The rear shield closes a servo motor's body and carries its speed sensor. Distances run rearward from the body's end face; angles are from +X, with the top at 90°.

- Body: bore 165 with O-ring at its mouth; M8 threads at (±57.5, ±77.5).
- Ball bearing 30 × 62 × 16 from 3 mm, free to slide, with 3 mm behind it for a wave spring. Radial load 0.4 kN, spring 150 N. A 25 mm shaft passes through.
- Sensor stator, 76 diameter, 8 thick, from 39 mm, turned for timing and then clamped by three M4 screws at radius 42 (105°, 225°, 345°).
- Circuit board on three M3 spacers at radius 42 (15°, 135°, 255°), seated at 46 mm.
- Next housing: 115.9 mm lip, its end at 67 mm, and four M4 at radius 52 on the axes. Its shoulder, at 71 mm, squeezes a 1.5 mm gasket to 1.2 mm against the shield's end.
- M23 receptacle at 45 mm, 23° from the top toward +X; screws M2.5 on a 19.8 square.
- Coolant mist, 110 C; 3,000 yearly.

Bearing, sensor stator and the next housing must all run true to one axis. I put their seats in a single A380 die casting and turn them from both sides.

A 7 mm plate with four ears takes the M8 screws. Behind it a drum, tapering from 124 to 122 mm, encloses the sensor. A 4 mm web at 22 mm separates the two rooms: the bearing hub stands on its front with six ribs, and six screw posts rise from its back.

The bearing seat is 62.01 mm, so the outer ring can slide as the body warms. The posts end at 46 mm while the sensor stack reaches 47, so a clamp with its heel on the post always grips the stack.

The receptacle gets a flat pad, milled at radius 63. All screw threads inside the sealed area are blind. The casting is painted after machining, with its seats, joint faces and threads masked: a coat of paint in the bearing seat would more than fill its 0.01 mm of play.

The model, in CadQuery:

```python
"""Rear shield.

Z points rearward from the body's end face, with Y up. A station (..._AT) is a distance
behind the motor's front flange face; the body's end face is at 205.
"""

import math
import cadquery as cq

STOCK = 0.5                       # left on cast faces that are machined
DRAFT = 1.5
LEAD_IN = 0.5
PLAY = 0.1                        # off the diameter of a spigot
TAP_DRILL = {2.5: 2.05, 3: 2.5, 4: 3.3, 5: 4.2, 8: 6.8, 10: 8.5}
FLANGE_T = 18
TIE_X = 57.5
TIE_Y = 77.5
TIE_HOLE_D = 9
SPIGOT_H, SPIGOT_INNER_R = 5.5, 79.3
REAR_BEARING, REAR_BEARING_AT = (30, 62, 16), 208     # 6206
SPRING_ROOM = 3
HOUSING_END_AT = 205
BORE_R = 82.5
SHEET_T = 0.5
SHIELD_R, SHIELD_T, EAR_R, DRUM_R, DRUM_END_R = 94, 7, 8.5, 62, 61
SEAM_AT = 276
GASKET_GAP = 1.2
SHIELD_L = SEAM_AT - GASKET_GAP - HOUSING_END_AT
REAR_HUB_R, SHIELD_WEB_T, SHIELD_HOLE_R = 36.5, 4, 14
SHIELD_WEB_Z = REAR_BEARING_AT + REAR_BEARING[2] + SPRING_ROOM - HOUSING_END_AT
LIP_R, LIP_H, DRUM_SCREW_R, DRUM_TAP = 58, 4, 52, (4, 10, 13)
TACHO_PLUG_AT, TACHO_PLUG_LEAN, TACHO_PAD_R = 250, 23, 63
PAD_W, PAD_EDGE, SIGNAL_TAP = 28, 14.5, (2.5, 4, 4.8)
TACHO_SHEETS = 16
TACHO_AT = 244
TACHO_R = 38
TACHO_L = TACHO_SHEETS * SHEET_T
CLEAT_HEEL = 1
POST_R, POST_REACH, POST_Z = 42, 46.4, TACHO_AT + TACHO_L - CLEAT_HEEL - HOUSING_END_AT
CLAMP_ANGLES, SPACER_ANGLES = (105, 225, 345), (15, 135, 255)
CLAMP_TAP = (4, 9, 12)
SPACER_TAP = (3, 8, 10.5)
SIGNAL_PITCH = 19.8
SIGNAL_HOLE_D = 18
SIGNAL_HOLE_DEPTH = 10


def polar(radius, angle):
    return radius * math.cos(math.radians(angle)), radius * math.sin(math.radians(angle))


def circle_of(radius, count, start=0):
    return [polar(radius, start + 360 * k / count) for k in range(count)]


def corners(x, y):
    return [(x, y), (-x, y), (-x, -y), (x, -y)]


TIES = corners(TIE_X, TIE_Y)
DRUM_SCREWS = circle_of(DRUM_SCREW_R, 4)
CLAMP_POSTS, SPACER_POSTS = [polar(POST_R, a) for a in CLAMP_ANGLES], [polar(POST_R, a) for a in SPACER_ANGLES]
SIGNAL_SCREWS = corners(SIGNAL_PITCH / 2, SIGNAL_PITCH / 2)
SPIGOT_R = BORE_R - PLAY / 2
FLANGE_SPIGOT = [(SPIGOT_R - 1, FLANGE_T + SPIGOT_H), (SPIGOT_R, FLANGE_T + SPIGOT_H - 1), (SPIGOT_R, FLANGE_T)]
SHIELD_SPIGOT = [(r, FLANGE_T - z) for r, z in FLANGE_SPIGOT]
REAR_SEAT_R, REAR_HUB_Z = REAR_BEARING[1] / 2 + 0.005, 2
SHIELD_BEARING_BORE = [(REAR_SEAT_R + LEAD_IN, REAR_HUB_Z), (REAR_SEAT_R, REAR_HUB_Z + LEAD_IN), (REAR_SEAT_R, SHIELD_WEB_Z), (SHIELD_HOLE_R, SHIELD_WEB_Z), (SHIELD_HOLE_R, SHIELD_WEB_Z + SHIELD_WEB_T + 1)]
LIP_SEAT_Z, TACHO_SEAT_R, TACHO_SEAT_Z = SEAM_AT - LIP_H - HOUSING_END_AT, TACHO_R + 0.06, TACHO_AT - HOUSING_END_AT
SHIELD_LIP_BORE = [(LIP_R + 0.3, SHIELD_L), (LIP_R, SHIELD_L - 0.3), (LIP_R, LIP_SEAT_Z), (POST_REACH, LIP_SEAT_Z)]
SHIELD_TACHO_BORE = [(POST_REACH, POST_Z + 1), (POST_REACH, POST_Z), (TACHO_SEAT_R + LEAD_IN, POST_Z), (TACHO_SEAT_R, POST_Z - LEAD_IN), (TACHO_SEAT_R, TACHO_SEAT_Z), (35, TACHO_SEAT_Z)]


def turned(points):
    """A half section revolved about Z."""
    return cq.Workplane("XZ").polyline(points).close().revolve(360, (0, 0, 0), (0, 1, 0))


def outside(contour, radius=140):
    """What a turning tool clears: all outside the contour, and beyond the end at which it starts."""
    (r0, z0), z1 = contour[0], contour[-1][1]
    beyond = z0 + math.copysign(6, z0 - z1)
    return turned([(r0, beyond), *contour, (radius, z1), (radius, beyond)])


def inside(contour):
    """What a boring bar clears: all inside the contour, and beyond the end at which it starts."""
    (r0, z0), z1 = contour[0], contour[-1][1]
    beyond = z0 + math.copysign(1, z0 - z1)
    return turned([(r0, beyond), *contour, (0, z1), (0, beyond)])


def band(r0, r1, z0, z1):
    return turned([(r0, z0), (r1, z0), (r1, z1), (r0, z1)])


def at_points(shape, places, z=0):
    """Copies of a shape at places on a level."""
    return cq.Workplane("XY", origin=(0, 0, z)).pushPoints(places).eachpoint(lambda loc: shape.moved(loc), True)


def tapped(size, depth, drilled):
    """A tapped blind hole that runs down from the origin."""
    core = TAP_DRILL[size] / 2
    point = core / math.tan(math.radians(59))
    return turned([(0, 0), (size / 2, 0), (size / 2, -depth), (core, -depth), (core, -drilled), (0, -drilled - point)]).val()


def on_side(radius, z, lean=0):
    """A plane that faces outward, lean degrees from the top toward +X."""
    x, y = polar(1, 90 - lean)
    return cq.Plane(origin=(radius * x, radius * y, z), xDir=(y, -x, 0), normal=(x, y, 0))


def posts(z, radius, reach, width, start, count):
    """Outlines of screw bosses at a radius, each run out to a wall at reach."""
    return (
        cq.Workplane("XY", origin=(0, 0, z))
        .polarArray((radius + reach) / 2, start, 360, count)
        .slot2D(abs(reach - radius) + width, width)
    )


def receptacle_seat():
    """What is milled, drilled and tapped away for an M23 receptacle whose flange lies at the origin."""
    return (
        cq.Workplane("XY")
        .box(2 * PAD_W, PAD_W + 6, 5, centered=(True, True, False))
        .translate((0, PAD_EDGE - (PAD_W + 6) / 2, 0))
        .union(cq.Workplane("XY").circle(SIGNAL_HOLE_D / 2).extrude(-SIGNAL_HOLE_DEPTH))
        .union(at_points(tapped(*SIGNAL_TAP), SIGNAL_SCREWS))
    )


def cast_rear_shield():
    end, web, floor = SHIELD_L + STOCK, SHIELD_WEB_Z, SHIELD_WEB_Z + SHIELD_WEB_T
    ear_corners = (cq.selectors.BoxSelector((-100, 1, -1), (100, 100, 1))
                   + cq.selectors.BoxSelector((-100, -100, -1), (100, -1, 1)))
    plate = (
        cq.Sketch()
        .circle(SHIELD_R)
        .push(TIES)
        .circle(EAR_R)
        .reset()
        .clean()
        .vertices(ear_corners)
        .fillet(4)
        .reset()
    )
    shield = cq.Workplane("XY", origin=(0, 0, -STOCK)).placeSketch(plate).extrude(SHIELD_T + STOCK, taper=DRAFT)
    shield = shield.union(turned([
        (0, -SPIGOT_H - STOCK), (BORE_R + STOCK, -SPIGOT_H - STOCK), (BORE_R + STOCK + 0.3, 1), (DRUM_R + 2, 1), (DRUM_R + 2, SHIELD_T),
        (DRUM_R, SHIELD_T + 2), (DRUM_END_R, end), (0, end)]))
    pad = (
        cq.Sketch()
        .push([(0, TACHO_PAD_R + 1.3 - 10)])
        .rect(PAD_W + 2, 20)
        .reset()
        .vertices()
        .fillet(2)
        .reset()
    )
    shield = shield.union(
        cq.Workplane("XY", origin=(0, 0, SHIELD_T - 1))
        .placeSketch(pad)
        .extrude(TACHO_PLUG_AT + PAD_W / 2 - HOUSING_END_AT - SHIELD_T + 1, taper=1)
        .rotate((0, 0, 0), (0, 0, 1), -TACHO_PLUG_LEAN)
    )
    # the hollow toward the rotor round the bearing hub, and the tachometer's room
    shield = shield.cut(turned([
        (0, -7), (SPIGOT_INNER_R + 0.1, -7), (SPIGOT_INNER_R - 0.5, 2), (SPIGOT_INNER_R - 1.5, 3), (LIP_R + 0.8, 3), (LIP_R - 0.2, 4), (LIP_R - 1, web - 1),
        (LIP_R - 2, web), (REAR_HUB_R + 1.8, web), (REAR_HUB_R + 0.8, web - 1), (REAR_HUB_R, REAR_HUB_Z - STOCK), (REAR_SEAT_R - 0.3, REAR_HUB_Z - STOCK),
        (REAR_SEAT_R - 1.1, web - STOCK), (SHIELD_HOLE_R - 0.3, web - STOCK), (SHIELD_HOLE_R - 0.6, floor + 1), (0, floor + 1)]))
    shield = shield.cut(turned([
        (0, floor), (TACHO_R - 3.6, floor), (TACHO_R - 2.6, floor + 1), (TACHO_R - 2.1, TACHO_SEAT_Z + STOCK), (TACHO_R - 0.7, TACHO_SEAT_Z + STOCK), (TACHO_R - 0.3, POST_Z + STOCK),
        (TACHO_R + 3, POST_Z + STOCK), (TACHO_R + 3.8, floor + 1), (TACHO_R + 4.8, floor), (LIP_R - 2.5, floor), (LIP_R - 1.5, floor + 1), (LIP_R - 0.35, end), (0, end)]))
    post = cq.Solid.makeCone(4.9, 4.1, POST_Z + STOCK - floor + 1)
    return (
        shield
        .union(posts(web + 1, REAR_HUB_R - 1, LIP_R - 0.5, 4.5, 30, 6).extrude(-(web + 1 - 6), taper=2))
        .union(at_points(post, CLAMP_POSTS + SPACER_POSTS, floor - 1))
        .union(posts(floor - 1, DRUM_SCREW_R, LIP_R - 2.5, 9.6, 0, 4).extrude(LIP_SEAT_Z + STOCK - floor + 1, taper=1))
    )


shield = cast_rear_shield().cut(outside(SHIELD_SPIGOT))
for cleared in (band(70, 90, -9, -SPIGOT_H), band(0, 45, 0, REAR_HUB_Z), band(0, 70, SHIELD_L, SHIELD_L + 2), inside(SHIELD_BEARING_BORE), inside(SHIELD_LIP_BORE), inside(SHIELD_TACHO_BORE)):
    shield = shield.cut(cleared)
shield = shield.cut(cq.Workplane("XY").pushPoints(TIES).circle(TIE_HOLE_D / 2).extrude(2 * SHIELD_T, both=True))
for z, places, tap in ((LIP_SEAT_Z, DRUM_SCREWS, DRUM_TAP), (POST_Z, CLAMP_POSTS, CLAMP_TAP), (POST_Z, SPACER_POSTS, SPACER_TAP)):
    shield = shield.cut(at_points(tapped(*tap), places, z))
plug_side = on_side(TACHO_PAD_R, TACHO_PLUG_AT - HOUSING_END_AT, TACHO_PLUG_LEAN)
shield = shield.cut(cq.Workplane(obj=receptacle_seat().val().moved(cq.Location(plug_side))))

result = shield
```
